This is the lowest plate of a 9-inch quadcopter frame. Four arm roots lie on it, clamped by a second plate above. 2,000 a year.

Positions in mm from the middle of the electronics stack, x sideways, y aft:
- Outer arm screws, M3: (±39.1, −38.1) and (±32.9, 48.3). Inner: (±10, −45) and (±10, 40).
- Stack screws, M3: (±15.25, ±15.25). Tail standoffs, M3: (±12.5, 119.2).
- Side panels: 2 mm screws at (±15, 131.3), each inside a spigot 3.6 mm across and 0.8 mm long, from above. Near y = 50 to 55 a panel lip hangs past the plate's edge, its inner face at x = ±18.1.
- Video unit centred at y = 81.2: squares of 30.5 mm (M3), 25.5 mm (M1.6) and 20 mm (M2). The heatsink under it, 30 x 48 mm, needs air from below.
- Each rear arm brings a bending moment of 4.2 N m, each front arm 3.6 N m.
- Outdoor use, with knocks; keep it light.

Everything here lies in one plane, so the plate is routed from 3 mm phenolic laminate, with no tooling to pay for.

A lobe reaches up to 9.8 mm past each outer arm screw, so the arm is supported beyond its screw. Between front and rear lobes the body narrows to 38 mm, with a 12 mm radius at the front shoulder, where a sharp corner would start a crack. Other corners are mostly 1.2 mm, which a 2 mm cutter leaves easily.

The tail widens to 38 mm round the 30.5 mm video pattern, which leaves 2.1 mm outside its holes. Six slots there let air to the heatsink and save mass. Beside the panel lips the edge steps in to x = 18, for 0.1 mm of play.

The spigots get seats 3.7 mm across and 1 mm deep, so they locate the panels without bottoming. Phenolic is soft: this plate proves fits, and one that flies needs carbon sheet cut to the same outline.

The part in CadQuery (millimetres):

```python
"""Bottom plate."""

import math
import cadquery as cq

BOTTOM_T = 3
PLATE_R = 1.2
M3_CLEAR = 3.2
M2_CLEAR = 2.2
M16_CLEAR = 1.8
FRONT_SPAN, REAR_SPAN, MOTOR_LINES = 360, 300, 235
FRONT_LINE = -65.5
FRONT = dict(motor=(FRONT_SPAN / 2, FRONT_LINE), sweep=-11, reach=143.5)
REAR = dict(motor=(REAR_SPAN / 2, FRONT_LINE + MOTOR_LINES), sweep=46, reach=168.5)
ARM_W = 15
WINDOW = [(5, -37), (10, -37.7), (16.5, -30.5), (10.5, -18.3), (5, -21.7)]
STACK = 30.5  # flight stack 30.5 x 30.5, M3
FRONT_POST, REAR_POST, TAIL_POST = (10, -45), (10, 40), (12.5, 119.2)
PANEL_REAR = (15, 131.3)
VIDEO_Y = 81.2
VIDEO_PATTERNS = ((30.5, M3_CLEAR), (25.5, M16_CLEAR), (20, M2_CLEAR))  # video transmitter patterns
SPIGOT_SEAT = (3.7, 1)
WAIST = 19
BROW = [(2, -46.5), (5, -50), (13, -50)]
HIP = [(WAIST, 9), (26.3, 24.5)]
LOBE = [(4, -ARM_W / 2), (9.8, -1.8), (9.8, 1.8), (4, ARM_W / 2)]  # along and across the arm, from its outer screw
FRONT_CORNERS, REAR_CORNERS = (-17.5, -14), (-16.5, -11.5)  # where the arm's edges meet the body
SHOULDER = (WAIST, -10)
BLENDS = [(SHOULDER, 12), (BROW[1], 3), (BROW[2], 6)]  # corner and radius, in plates and front arms alike
TAIL_EDGE = [(18, 47), (18, 55), (19, 57), (19, 68.5), (16, 71.5), (16, 90), (19, 93), (19, 107.5), (18, 109.5), (18, 132.5), (16.3, 134.3), (13.9, 134.3), (12.3, 132.5), (12.3, 124.5), (8.5, 123), (6, 119.7), (2.5, 118)]
TAIL_SLOTS = [[(4, 45.5), (8, 45.5), (8, 59), (12, 63), (4, 71)], [(12.2, 74.8), (12.2, 87.6), (6.2, VIDEO_Y)], [(4, 91.4), (12, 99.4), (8, 103.4), (8, 115.5), (4, 115.5)]]


def turned(point, degrees):
    c, s = math.cos(math.radians(degrees)), math.sin(math.radians(degrees))
    return (point[0] * c - point[1] * s, point[0] * s + point[1] * c)


def moved(point, by):
    return (point[0] + by[0], point[1] + by[1])


def on_arm(arm, along, across=0):
    """A place in the plan, measured from the arm's outer root screw."""
    return moved(turned((along - arm["reach"], across), arm["sweep"]), arm["motor"])


def pair(*points):
    return [(side * x, y) for x, y in points for side in (1, -1)]


def square(size, y=0):
    return pair((size / 2, y - size / 2), (size / 2, y + size / 2))


def whole(half):
    return half + [(-x, y) for x, y in reversed(half)]


def shape(points, radius, blends=()):
    """A polygon, its corners rounded. blends: (corner, radius) of those that differ."""
    radii = {point: dict(blends).get(point, radius) for point in points}
    sketch = cq.Sketch().polygon([*points, points[0]])
    for r in sorted(set(radii.values())):
        corners = [point for point in points if radii[point] == r]
        sketch = (
            sketch.vertices()
            .filter(lambda v: any(math.dist(p, (v.X, v.Y)) < 1e-6 for p in corners))
            .fillet(r)
            .reset()
        )
    return sketch


ROOT_SCREWS = pair(on_arm(FRONT, 0), on_arm(REAR, 0))
POSTS = pair(FRONT_POST, REAR_POST)
PRESS_NUTS = ROOT_SCREWS + square(STACK)
CROSS = [on_arm(FRONT, FRONT_CORNERS[0], -ARM_W / 2), *(on_arm(FRONT, *p) for p in LOBE), on_arm(FRONT, FRONT_CORNERS[1], ARM_W / 2), SHOULDER, *HIP,
         on_arm(REAR, REAR_CORNERS[0], -ARM_W / 2), *(on_arm(REAR, *p) for p in LOBE), on_arm(REAR, REAR_CORNERS[1], ARM_W / 2)]
BOTTOM_HOLES = [(M3_CLEAR, PRESS_NUTS + POSTS + pair(TAIL_POST)), (M2_CLEAR, pair(PANEL_REAR)), *((d, square(size, VIDEO_Y)) for size, d in VIDEO_PATTERNS)]
BOTTOM_SEATS = [(SPIGOT_SEAT, pair(PANEL_REAR))]
half = BROW + CROSS + TAIL_EDGE
windows = [WINDOW, *TAIL_SLOTS]

outline = shape(whole(half), PLATE_R, blends=[(p, r) for corner, r in BLENDS for p in pair(corner)])
part = cq.Workplane("XY").placeSketch(outline).extrude(BOTTOM_T)

for window in windows:
    opening = cq.Workplane("XY").placeSketch(shape(window, PLATE_R)).extrude(BOTTOM_T)
    part = part.cut(opening).cut(opening.mirror("YZ"))

part = part.copyWorkplane(cq.Workplane("XY", origin=(0, 0, BOTTOM_T)))
for d, places in BOTTOM_HOLES:
    part = part.pushPoints(places).hole(d)
for (d, depth), places in BOTTOM_SEATS:
    part = part.pushPoints(places).circle(d / 2).cutBlind(-depth)

result = part
```
